A 5-inch class quadcopter needs a propeller that turns clockwise, seen from above. Datum: the flat seat under the hub, z up, in mm.

- It slides on a 4.96 shank and rests on a face 11 across.
- The M5 thread runs from z 5 to z 13. A locknut 6 high, with an 11.4 flange, clamps the hub.
- The nearest neighbouring rotor has its axis 141 away and the same diameter.
- Target: 13 N of thrust at 30,000 rpm. The motor gives 0.16 N·m at its peak.
- Blades strike branches and ground often, and should bend before they break.
- 3,000 a year of this hand, replaced by pilots as a consumable.

As a consumable that must bend, it is moulded in polycarbonate, hub and blades in one.

Three blades sweep 124.5 mm, which leaves about 17 mm to the neighbouring disc. Each blade is an aerofoil with a round nose and 4 % camber. Its chord is about 16 mm at a radius of 16 mm and narrows to 2.4 mm at the tip. Its slope falls from about 19° there to 15° near the tip, because the outer blade moves faster.

Thickness, measured along z, goes from 2.2 mm at a radius of 10 mm to 1.05 mm at the tip, and the trailing edge is 0.3 mm. A thinner blade would waste less power but fill less surely in the mould. Thrust is estimated at 12.6 N, so the target has to be tested.

The hub is 13 mm across and 6.5 mm high. It covers the start of the thread and lets the nut engage over almost its full height. Its bore tapers from 5.16 mm at the seat to 5 mm at the top, for draft.

CAD program (FreeCAD, mm):

```python
"""Propeller CW."""

import math
import FreeCAD as App
import Part
from FreeCAD import Vector

HUB_D, HUB_H, HUB_BORE, HUB_DRAFT, BLADES = 13, 6.5, 5, 0.08, 3
CAMBER, NOSE_L, TAIL_T, TRAILING_EDGE = 0.04, 1.2, 1.3, 0.3  # an elliptic nose, so many thicknesses long; the body tapers to TAIL_T, and the tail is faired from there
BLADE = [  # radius; y and z of the leading edge; y and z of the trailing edge (hand = -1 reverses the sign of both y); thickness along z, which swells into the hub; length of the tail
    (3, 4.2, 4.6, -4.2, 1.2, 3.6, 0.8),
    (6.5, 5.2, 5.1, -5.2, 1.0, 2.9, 0.8),
    (10, 6.3, 5.6, -6.3, 0.8, 2.2, 0.8),
    (16, 7.8, 6.0, -7.4, 0.7, 1.7, 0.7),
    (23, 8.6, 6.3, -6.2, 1.2, 1.5, 0.7),
    (31, 8.4, 6.2, -4.0, 1.9, 1.35, 0.8),
    (40, 7.1, 5.6, -2.9, 2.3, 1.3, 1.3),
    (49, 5.2, 4.6, -2.6, 2.2, 1.25, 2.4),
    (56, 3.2, 3.5, -2.3, 2.0, 1.2, 2.4),
    (62.2, 0.4, 2.4, -1.9, 1.8, 1.05, 1.2),
]


def blade_point(row, hand, share, lift=0):
    """A point so far above the camber line, at that share of the chord behind the leading edge."""
    x, lead_y, lead_z, trail_y, trail_z = row[:5]
    chord = lead_y - trail_y
    return Vector(x, hand * (lead_y - share * chord), lead_z + share * (trail_z - lead_z) + 4 * share * (1 - share) * CAMBER * chord + lift)


def tangent_arc(start, tangent, end):
    """An arc that leaves start along the unit tangent and runs to end."""
    span = end - start
    along = Vector(span).normalize()
    cosine = tangent.dot(along)
    middle = (start + end) * 0.5 + (tangent - along * cosine) * (span.Length / 2 / (1 + cosine))
    return Part.Arc(start, middle, end).toShape()


def blade_section(row, hand):
    """An aerofoil: from the tail along the underside, round the nose, and back over the top; two arcs run on to the trailing edge."""
    chord, most = row[1] - row[3], row[5]
    tail = 1 - row[6] / chord
    nose = min(NOSE_L * most / chord, 0.8 * tail)
    steps, points = [k / 7 for k in range(-7, 8)], []
    for v in steps:
        share = tail * v * v
        thick = most * math.sqrt(1 - (1 - share / nose) ** 2) if share < nose else most - max(most - TAIL_T, 0) * ((share - nose) / (tail - nose)) ** 2
        points.append(blade_point(row, hand, share, math.copysign(thick / 2, v)))
    curve = Part.BSplineCurve()
    curve.interpolate(Points=points, Parameters=steps)
    body = curve.toShape()
    upper, lower = (blade_point(row, hand, 1, side * TRAILING_EDGE / 2) for side in (1, -1))
    return Part.Wire([
        body,
        tangent_arc(points[-1], body.tangentAt(body.LastParameter), upper),
        Part.LineSegment(upper, lower).toShape(),
        tangent_arc(points[0], body.tangentAt(body.FirstParameter) * -1, lower),
    ])


hand = -1

blade = Part.makeLoft([blade_section(row, hand) for row in BLADE], True, False, False, 8)

axis = Vector(0, 0, 1)
hub = Part.makeCone(HUB_D / 2, HUB_D / 2 - HUB_DRAFT, HUB_H).rotated(Vector(0, 0, 0), axis, 180)
prop = hub.multiFuse([blade.rotated(Vector(0, 0, 0), axis, k * 360 / BLADES) for k in range(BLADES)])
prop = prop.cut(Part.makeCone(HUB_BORE / 2 + HUB_DRAFT, HUB_BORE / 2, HUB_H))

result = prop
Part.show(result)
```
